A racing quadcopter carries its 220 g battery strapped under a flat aluminium plate. We need a pad between the two, one at each end of the plate, 1,000 a year in all.

From the craft's centre, x toward your end: the strap is 12 mm wide and covers x = -6 to 6. Its spare length lies folded there, up to 3 mm thick, when no battery is fitted. Screw heads, 5.7 mm across and 1.65 mm high, stand out of the plate at (10, ±10) and (25.85, ±10), and must never touch the battery. The plate ends at y = ±13.6; its end is hollowed, and lies at x = 27.45 in the middle and 29.5 near the corners. At the rear it is open from x = 16.5 to 23.8, within y = ±8.2; at the front the opening starts at x = 11 and widens to the same width.

The strap presses the battery on each pad with at least 13 N, and the battery must not slide. Without it the craft stands on the pads, on grass or concrete.

Grip and some give call for rubber, and EPDM stands up to weather. I cut the pad by laser from 3 mm self-adhesive sheet, which needs no tool and sticks straight to the plate. At 3 mm it stands 1.35 mm above the screw heads and level with the folded strap.

The pad runs from x = 6.5, just clear of the strap, to 27.4. It is 25 mm wide between the two pairs of screws and 13.2 mm wide beside them. These notches pass the heads with about 0.5 mm to spare, so the pad lies flat and supports the battery on both sides.

A 10.5 x 11 mm window lies mostly over the plate's opening, where rubber has little behind it. About 280 mm² remains, so 13 N presses with 0.05 MPa, which barely squeezes the rubber.

The model, in CadQuery:

```python
"""Battery pad. x counts from the centre of the craft; z = 0 is the battery's side, z = 3 the plate's. Notched round the four screw heads."""

import cadquery as cq

GRIP_PAD_T = 3  # two pads reach past the screw heads and keep the battery off them
GRIP_PAD = [(6.5, 6.6, 1), (13.4, 6.6, 3), (13.4, 12.5, 1), (22.5, 12.5, 1), (22.5, 6.6, 3), (27.4, 6.6, 1)]
GRIP_WINDOW, GRIP_WINDOW_X, GRIP_WINDOW_R = (10.5, 11), 18.2, 3


def both_sides(half):
    """An outline's corners on +y, followed by their mirror images."""
    return half + [(x, -y, r) for x, y, r in reversed(half) if y]


def rounded(corners, thickness):
    """A plate from corners (x, y, radius)."""
    plate = cq.Workplane("XY").polyline([c[:2] for c in corners]).close().extrude(thickness)
    for x, y, r in corners:
        plate = plate.edges(cq.selectors.NearestToPointSelector((x, y, thickness / 2))).fillet(r)
    return plate


window = (
    cq.Workplane("XY")
    .center(GRIP_WINDOW_X, 0)
    .rect(*GRIP_WINDOW)
    .extrude(GRIP_PAD_T)
    .edges("|Z")
    .fillet(GRIP_WINDOW_R)
)

result = rounded(both_sides(GRIP_PAD), GRIP_PAD_T).cut(window)
```
